A microscope's camera is focused by screwing its adapter in or out of an upright lens tube. Once it is sharp, the setting must stay put, although two cables hang from the 80 g camera. Please design the part that locks it by hand.

Take the tube's top face as z 0; it is 33 mm outside and 27 mm inside. The adapter's thread, M27 x 0.5, stands bare above it up to z 5.8. The adapter's shoulder, also 33 mm across, lies at z 7 and must be free to come at least 2 mm lower. A flat plate passes 18 mm from the axis on one side. The space is dark and belongs to the light path's surroundings, so no bright metal. One per microscope, 120 microscopes a year.

A ring nut on the adapter's own thread does this with one piece: turned down onto the tube's face, it takes the play out of the thread and jams it at any setting.

Height is the one real decision. There are 7 mm between tube and shoulder. A ring of 4 mm leaves 3 mm for focusing downward, more than the 2 mm asked, and has eight pitches of thread to bear on, or five at the lowest setting. A plain outside of 33 mm, like that of tube and adapter, would clear the plate by 1.5 mm; but it would be smooth and flush with both neighbours, so fingers couldn't grip the ring alone and it couldn't be locked firmly by hand. So it has a straight knurl all round, 34 mm across the crests: that stands 0.5 mm proud of the tube and still clears the plate by 1 mm. The knurl's vees go down to 33 mm, which leaves a 3 mm wall over the thread.

It is turned, knurled and threaded on the bar from 6061-T6, then anodised black.

The model, in CadQuery:

```python
"""Camera lock ring."""

import cadquery as cq

TUBE_D = 33
TUBE_RING_D = 27
LOCK_RING_H = 4
KNURL_D = 34  # across the crests, proud of the tube for the fingers
KNURLS = 100

inside = TUBE_RING_D
outside = KNURL_D
height = LOCK_RING_H

ring = cq.Workplane("XY").circle(outside / 2).circle(inside / 2).extrude(height)

# The straight knurl: vees of 90 degrees, down to the tube's diameter
vees = cq.Workplane("XY").polarArray(outside / 2, 0, 360, KNURLS).polygon(4, KNURL_D - TUBE_D).extrude(height)
ring = ring.cut(vees)

result = ring
```
